A 420 mm wide switchgear panel needs a front cover for its cable compartment. One person lifts it off by hand, but only while the cables are earthed. x runs from the panel's middle, y back from the cover's face, z up from the floor.

- Two studs, 7.8 mm thick, are welded into it at x ±196, z 622. They hang in keyholes of the frame, and come free after it has risen 23 mm. The next cover starts at z 685.
- A floor lip, y 10 to 12, 18 mm high, should hold its foot. A sill stands at y 23.
- A finger, 20 mm wide, y 10 to 14, lower edge z 662, is centred at x 139 when earthed, otherwise 32 or 64 mm further left. Only at x 139 may the cover rise.
- The cover must hold a latch down at z 658, x 75 to 126, y 8 to 18.
- Staff look in at cable joints below z 590. Vents: 50 cm², closed to a 12.5 mm ball.

Damp rooms; 900 a year.

The cover is a shallow tray of 2 mm DC01 steel, laser cut, folded and powder coated. Its face weighs about 416 × 655 × 2 × 7.85×10⁻⁶ = 4.3 kg, light enough for one person.

The top flange does the locking. It lies at z 658 to 660, 2 mm under the finger, and has one slot, 26 mm wide, at x 139. In the other two positions the finger stands over solid sheet. The same flange presses the latch down.

With its top edge at z 660, the cover rises 23 mm and still clears the next one by 2 mm. Flanges are 22.5 mm deep, just short of the sill. At the foot, 2.6 mm slots in the side flanges straddle the floor lip, so the bottom can't be pulled forward.

A 120 × 80 mm window shows the joints; a 3 mm polycarbonate pane, bonded on from behind, closes it. Below it, 45 square holes of 11 mm give 54 cm² of vent and stop the ball.

The part in build123d (millimetres):

```python
"""Cable cover."""

import math
from build123d import *

PANEL_W = 420
SHEET = 2  # frame and covers; every sheet is bent at an inside radius of one thickness
FRAME_Y = 25
FLOOR_LIP_Y, FLOOR_LIP_H = 10, 18
SEAM, SCREW_IN = 2, 14  # from a panel's edge to its cover and to the cover's studs
CABLE_COVER_Z = (5, 660)
SHALLOW = FRAME_Y - SHEET - 0.5  # flanges that pass in front of the sill
STUD_Z = 622
WINDOW_W, WINDOW_H, WINDOW_Z = 120, 80, 555
STUD_D = 8
VENT_Z, VENT_HOLE, VENT_PITCH, VENT_COLUMNS, VENT_ROWS = 410, 11, 15.5, 9, 5
FINGER_W = 20
FINGER_PLAY = 3
BOLT_U = 139
SHUTTER_Y = 10
CUT = Mode.SUBTRACT


def front(y):
    """Sketches on it are in (u, z); a negative amount extrudes backward."""
    return Plane.XZ.offset(-y)


def discs(d, *places, mode=Mode.ADD):
    with Locations(*(places or [(0, 0)])):
        Circle(d / 2, mode=mode)


def pads(w, h, *places, r=0, mode=Mode.ADD):
    with Locations(*(places or [(0, 0)])):
        RectangleRounded(w, h, r, mode=mode) if r else Rectangle(w, h, mode=mode)


def outline(points, r=0, mode=Mode.ADD):
    """A polygon with its corners rounded; a third number is that corner's own radius or, if negative, its chamfer."""
    face = Face(Wire.make_polygon([Vector(*p[:2]) for p in points]))
    radii = [p[2] if len(p) > 2 else r for p in points]
    for radius in sorted(set(radii) - {0}):
        corners = [Vector(*p[:2]) for p, own in zip(points, radii) if own == radius]
        vertices = [v for v in face.vertices() if Vector(v) in corners]
        face = face.fillet_2d(radius, vertices) if radius > 0 else face.chamfer_2d(-radius, -radius, vertices)
    add(face if face.normal_at().Z > 0 else -face, mode=mode)


def band(points, t, radius, aside=0):
    """A face of width t along a line whose corners have that radius, or aside from it."""
    line, faces = [Vector(*p) for p in points], []
    ways = [(b - a).normalized() for a, b in zip(line, line[1:])]
    lefts = [Vector(-w.Y, w.X) for w in ways]
    for shift in (aside + t / 2, aside - t / 2):
        start = here = line[0] + lefts[0] * shift
        edges = []
        for k, corner in enumerate(line[1:-1]):
            hand = math.copysign(1, ways[k].cross(ways[k + 1]).Z)
            setback = radius * math.tan(math.radians(ways[k].get_angle(ways[k + 1])) / 2)
            centre = corner - ways[k] * setback + lefts[k] * (hand * radius)
            arc = [centre + n.normalized() * (shift - hand * radius) for n in (lefts[k], lefts[k] + lefts[k + 1], lefts[k + 1])]
            edges += [Edge.make_line(here, arc[0]), Edge.make_three_point_arc(*arc)]
            here = arc[2]
        end = line[-1] + lefts[-1] * shift
        faces.append((start, end, edges + [Edge.make_line(here, end)]))
    (a0, a1, left), (b0, b1, right) = faces
    return Face(Wire([*left, Edge.make_line(a1, b1), *right, Edge.make_line(b0, a0)]))


def folded(points, t, r=None):
    """The section of a sheet of thickness t, bent along this centre line at the inside radius r."""
    add(band(points, t, (r or t) + t / 2))


def pan(corners, depths):
    """A cover's face (corners anticlockwise, in y = 0) with a flange folded back from each edge; depth 0: no flange."""
    bend, n = 2 * SHEET, len(corners)
    points = [Vector(x, 0, z) for x, z in corners]
    ways = [(points[(k + 1) % n] - points[k]).normalized() for k in range(n)]
    outs = [Vector(w.Z, 0, -w.X) for w in ways]
    flat = [points[k] - outs[k - 1] * (bend * bool(depths[k - 1])) - outs[k] * (bend * bool(depths[k])) for k in range(n)]
    with BuildSketch(front(0), mode=Mode.PRIVATE) as face:
        outline([(p.X, p.Z) for p in flat])
    extrude(face.sketch, amount=-SHEET)
    for k in (k for k in range(n) if depths[k]):
        relief = [(depths[k] + bend) * (ways[(j + 1) % n].dot(outs[j]) > 0) for j in (k - 1, k)]  # at an inside corner
        with BuildSketch(Plane(flat[k] + ways[k] * relief[0], outs[k], ways[k]), mode=Mode.PRIVATE) as flange:
            folded([(-1, SHEET / 2), (bend - SHEET / 2, SHEET / 2), (bend - SHEET / 2, depths[k])], SHEET)
        extrude(flange.sketch, amount=(flat[(k + 1) % n] - flat[k]).length - sum(relief))


def tray(w, z0, z1, bottom, sides, top):
    pan([(-w / 2, z0), (w / 2, z0), (w / 2, z1), (-w / 2, z1)], [bottom, sides, top, sides])


def block(x0, x1, y0, y1, z0, z1, mode=Mode.ADD):
    with Locations(((x0 + x1) / 2, (y0 + y1) / 2, (z0 + z1) / 2)):
        Box(abs(x1 - x0), abs(y1 - y0), abs(z1 - z0), mode=mode)


def cover_slots(w, bolt):
    """Slots for the floor pan's lip and for the slide's finger"""
    block(-w / 2, w / 2, FLOOR_LIP_Y - 0.3, FLOOR_LIP_Y + SHEET + 0.3, 0, FLOOR_LIP_H + 1, CUT)
    half = FINGER_W / 2 + FINGER_PLAY
    block(bolt - half, bolt + half, SHUTTER_Y - FINGER_PLAY, FRAME_Y, CABLE_COVER_Z[1] - SHEET, CABLE_COVER_Z[1], CUT)


w = PANEL_W - 2 * SEAM
with BuildPart() as cover:
    tray(w, *CABLE_COVER_Z, 0, SHALLOW, SHALLOW)
    with BuildSketch(front(0)):
        pads(WINDOW_W, WINDOW_H, (0, WINDOW_Z), r=8)
        discs(STUD_D, *[(s * (PANEL_W / 2 - SCREW_IN), STUD_Z) for s in (-1, 1)])
        with Locations((0, VENT_Z)), GridLocations(VENT_PITCH, VENT_PITCH, VENT_COLUMNS, VENT_ROWS):
            Rectangle(VENT_HOLE, VENT_HOLE)
    extrude(amount=-SHEET, mode=CUT)
    cover_slots(w, BOLT_U)

result = cover.part
```
